- Job: hold both track gearmotors of an inspection crawler inside its sealed hull, and support the bevel pinions on their shafts.
- Datum: the motors' mounting plane, at wheel-axle height on the hull's centreline.
- Motors: axes 21.5 mm to each side; 42 mm bodies ahead of the plane; 25 mm pilots, 3 high; four M4 threads on a 35 mm circle.
- Pinions: back faces 17 mm behind the plane. Each needs a flanged bearing, 10 x 22 x 6, flange 25 x 1.5, flush with that face.
- Peak load per pinion: 572 N sideways, 89 N towards the motor.
- Hull ceiling: flat, 35 mm above the datum, 14 thick, open to drilling from below. Two screw heads of the lift gearbox, 8.5 mm across and 5 high, hang under it 32 mm behind the plane, 26 mm to each side.
- Rear axle line: 48 mm behind the plane; the two axles' inner ends are 55 mm apart.
- Drive chains run along both walls, 89 mm apart inside.
- The gear mesh must return after service.
- Dry, greased gears; 60 a year.

The meshes depend on where two pinion bearings sit, so one piece carries them and the motors. It is milled from 6061-T6 and anodised, with pilots and bearing seats bored in one set-up.

The plate is 8 mm thick and 87 wide: it covers both motors, 85 across, and passes between the chains. Two 27 mm bosses reach 15.5 mm back. The bearing flange lies on the boss's end, so the pinion's thrust presses it home and stays off the gearhead. The bosses leave 0.5 mm beside the motor screws' 7 mm heads.

A foot, 58 x 42 x 8, runs back under the ceiling between the axle ends. It passes between the gearbox's screw heads with 0.75 mm on each side, so it can't be made wider. Three M5 screws hold it. Two 6 mm dowels, 38 mm apart, locate it: one in a round hole, the other in a slot that points at the first, so hole spacing need not be exact and the mesh returns after service.

The model, in OpenSCAD:

```openscad
// Motor bulkhead.

$fn = 96;
eps = 0.01;

SIDES = [-1, 1];
SNUG = 0.01;  // interference of a bearing's seat
LEAD_IN = 0.5;
// the second dowel of a pair finds a slot that points at the first: its play across, and each way along
DOWEL_PLAY = 0.02;
DOWEL_SLOT = 0.3;
CLEARANCE = [[2, 2.4], [2.5, 2.9], [3, 3.4], [4, 4.5], [5, 5.5], [6, 6.6], [8, 9]];

function circle_of(radius, count, start = 45) =
    [for (k = [0 : count - 1]) radius * [cos(start + 360 * k / count), sin(start + 360 * k / count)]];

CEILING = 73;
AXLE_HIGH = 38;
MOTOR_Y = 21.5;
MOTOR_D = 42;
MOTOR_PILOT = 25;
MOTOR_SCREWS = circle_of(17.5, 4);
PINION_BACK = 17;
PINION_BOSS = 27;
PINION_FLANGE = [25, 1.5];
BULKHEAD = 8;
BULKHEAD_HALF = 43.5;
BULKHEAD_FOOT = [58, 42];
BULKHEAD_SCREWS = [[25, 0], [42, -14], [42, 14]];
BULKHEAD_DOWELS = [[14, 0], [52, 0]];

top = CEILING - AXLE_HIGH;
boss_end = PINION_BACK - PINION_FLANGE[1];

// Holes start at z = 0 and go down.
module drilled(d, depth) {
    translate([0, 0, -depth - eps])
        cylinder(d = d, h = depth + 2 * eps);
}

module bored(d, depth) {
    rotate_extrude()
        polygon([
            [0, eps],
            [0, -depth],
            [d / 2, -depth],
            [d / 2, -LEAD_IN],
            [d / 2 + LEAD_IN, 0],
            [d / 2 + LEAD_IN, eps]
        ]);
}

// A reamed hole places the piece on the first dowel, and a slot clocks it on the second.
module hole_and_slot(dowels, d, depth) {
    way = (dowels[1] - dowels[0]) / norm(dowels[1] - dowels[0]);
    translate(dowels[0])
        drilled(d, depth);
    hull()
        for (s = SIDES)
            translate(dowels[1] + s * DOWEL_SLOT * way)
                drilled(d + DOWEL_PLAY, depth);
}

module fore() {
    rotate([0, -90, 0]) children();
}

module aft() {
    rotate([0, 90, 0]) children();
}

difference() {
    union() {
        translate([0, -BULKHEAD_HALF, -MOTOR_D / 2 - 2])
            cube([BULKHEAD, 2 * BULKHEAD_HALF, top + MOTOR_D / 2 + 2]);
        translate([0, -BULKHEAD_FOOT[1] / 2, top - BULKHEAD])
            cube([BULKHEAD_FOOT[0], BULKHEAD_FOOT[1], BULKHEAD]);
        // bosses for the pinions' bearings
        for (s = SIDES)
            translate([0, s * MOTOR_Y, 0])
                aft() cylinder(d = PINION_BOSS, h = boss_end);
    }

    for (s = SIDES) {
        translate([0, s * MOTOR_Y, 0])
            fore() bored(MOTOR_PILOT, 3.5);
        translate([boss_end, s * MOTOR_Y, 0])
            aft() bored(22 - SNUG, PINION_BACK);
        for (p = MOTOR_SCREWS)
            translate([0, s * MOTOR_Y + p[0], p[1]])
                fore() drilled(lookup(4, CLEARANCE), BULKHEAD);
    }

    translate([0, 0, top]) {
        for (p = BULKHEAD_SCREWS)
            translate(p)
                drilled(lookup(5, CLEARANCE), BULKHEAD);
        hole_and_slot(BULKHEAD_DOWELS, 6, BULKHEAD);
    }
}
```
